This part holds the outer bearing of a robot's drive shaft. Measured inward from the inner face of a 4 mm bracket, which has a 6.6 mm hole on the shaft's axis, a 688 bearing (8 × 16 × 5 mm) lies between 9 and 14 mm. It is pressed on the shaft's tip, which ends flush with it. The shaft must be stopped outward after 0.6 mm of end play. A sprocket with a 26 mm bore turns round the place, from 7 mm off the bracket inward. The track puts up to 150 N on the bearing, always from much the same side. The bracket is removed, with this part on it, to reach the sprocket, and its hole isn't exact enough to centre the shaft. 200 a year are needed.

A small, stiff housing is needed that can find its own centre and pull off the bearing. I turn it from free-cutting steel, 22 mm across and 14 mm long. That leaves 3 mm of wall round the bearing and 2 mm to the turning sprocket.

The seat is 16 mm to H7, a slip fit. The load stands still relative to the outer ring, so the ring doesn't creep, and the cup slides off with the bracket. At 5.6 mm deep, the seat gives the 5 mm bearing its 0.6 mm of end play before its step stops the outer ring. A 13 mm recess behind the step keeps the inner ring and shaft free.

An M6 thread runs through the rest, for one screw through the bracket. The 6.6 mm hole lets the cup settle on the bearing before that screw is tightened. Seat and thread are cut in one chucking.

The part in CadQuery (millimetres):

```python
"""Bearing cup. z = 0 is its open end and z runs outward; the bracket's inner face lies at z = 14."""

import cadquery as cq

BEARINGS = {"608": (8, 22, 7), "688": (8, 16, 5), "6000": (10, 26, 8), "6804": (20, 32, 7)}  # bore, outside, width; greased, with rubber seals, both of a drive shaft in clearance C3
CUP_D = 22
CUP_L = 14
SHAFT_PLAY = 0.6
CUP, CUP_SEAT = [(CUP_D, 0, CUP_L, 0.4)], BEARINGS["688"][2] + SHAFT_PLAY  # the outer ring slides in its seat
CUP_BORE = [(BEARINGS["688"][1], 0, CUP_SEAT, 0.3), (13, CUP_SEAT, CUP_SEAT + 1, 0.2), (6, CUP_SEAT + 1, CUP_L, 0)]


def contour(steps, bore=False):
    """Radius and z along a stepped round face, with its proud corners chamfered."""
    sense, points = -1 if bore else 1, []
    for k, (d, start, end, edge) in enumerate(steps):
        first, last = (edge and (not 0 <= j < len(steps) or sense * (d - steps[j][0]) > 2 * edge) for j in (k - 1, k + 1))
        points += [(d / 2 - sense * edge, start), (d / 2, start + edge)] if first else [(d / 2, start)]
        points += [(d / 2, end - edge), (d / 2 - sense * edge, end)] if last else [(d / 2, end)]
    return points


def turned(outside, bore):
    half = cq.Workplane("XZ").polyline(contour(outside) + contour(bore, True)[::-1]).close()
    return half.revolve(360, (0, 0, 0), (0, 1, 0))


cup = turned(CUP, CUP_BORE)

result = cup
```
